Diamond grows on seed plates of 7 × 7 × 0.5 mm, and we need the carrier on which at least 18 of them lie in the plasma. It rests loose in a round recess, 60.5 mm wide and 1 mm deep, in the metal cover of a water-cooled stage, and is lifted out after each run. The plasma puts 2 to 3 kW into it, and the seeds have to run at 800 to 1200 °C, evenly, for days in hydrogen with some methane. Hydrogen conducts about 0.37 W/m·K at the temperatures beneath it. Nothing may contaminate the stones. Plan for 20 a year.

Lying flat on a cold stage, the carrier would lose its heat through a few chance contacts, so the seeds would be too cool and uneven. It therefore stands on three small feet, 0.4 mm high, and the hydrogen under it sets the temperature: 0.37 × 0.00283 / 0.0004 = 2.6 W/K, or 770 K above the cover at 2 kW and 1150 K at 3 kW. The feet measure only 1.5 × 2 mm and sit at the rim, where they pass little heat.

Molybdenum stands the temperature and hydrogen, and spreads heat well. The disc is turned from bar, Ø60 × 8 including the feet; pocket and gap are milled.

The pocket, Ø52 and 0.5 deep, sets the seeds flush with the rim. At 8.5 mm pitch 21 fit, the outermost corner 23.8 mm from the middle. A 3 mm radius rounds the upper edge, where a sharp corner would draw the plasma.

The part in CadQuery (millimetres):

```python
"""Seed holder. It stands on three small feet, so that its heat leaves evenly through the gas gap, which sets the seeds' temperature."""

import cadquery as cq

HOLDER = (60, 8)
HOLDER_POCKET = (52, 0.5)
HOLDER_GAP = 0.4
HOLDER_RIM, HOLDER_FOOT = 1.5, 2  # depth and width of its three feet

(r, t), (pocket, deep) = (HOLDER[0] / 2, HOLDER[1]), HOLDER_POCKET

feet = (
    cq.Workplane("XY")
    .circle(r)
    .circle(r - HOLDER_RIM)
    .extrude(HOLDER_GAP)
    .intersect(
        cq.Workplane("XY")
        .polarArray(r, 90, 360, 3)
        .rect(4 * HOLDER_RIM, HOLDER_FOOT)
        .extrude(HOLDER_GAP)
    )
)

holder = (
    cq.Workplane("XZ")
    .moveTo(0, HOLDER_GAP)
    .lineTo(r, HOLDER_GAP)
    .lineTo(r, t - 3)
    .tangentArcPoint((r - 3, t), relative=False)
    .lineTo(pocket / 2, t)
    .lineTo(pocket / 2, t - deep)
    .lineTo(0, t - deep)
    .close()
    .revolve(360, (0, 0), (0, 1))
    .union(feet)
)

result = holder
```
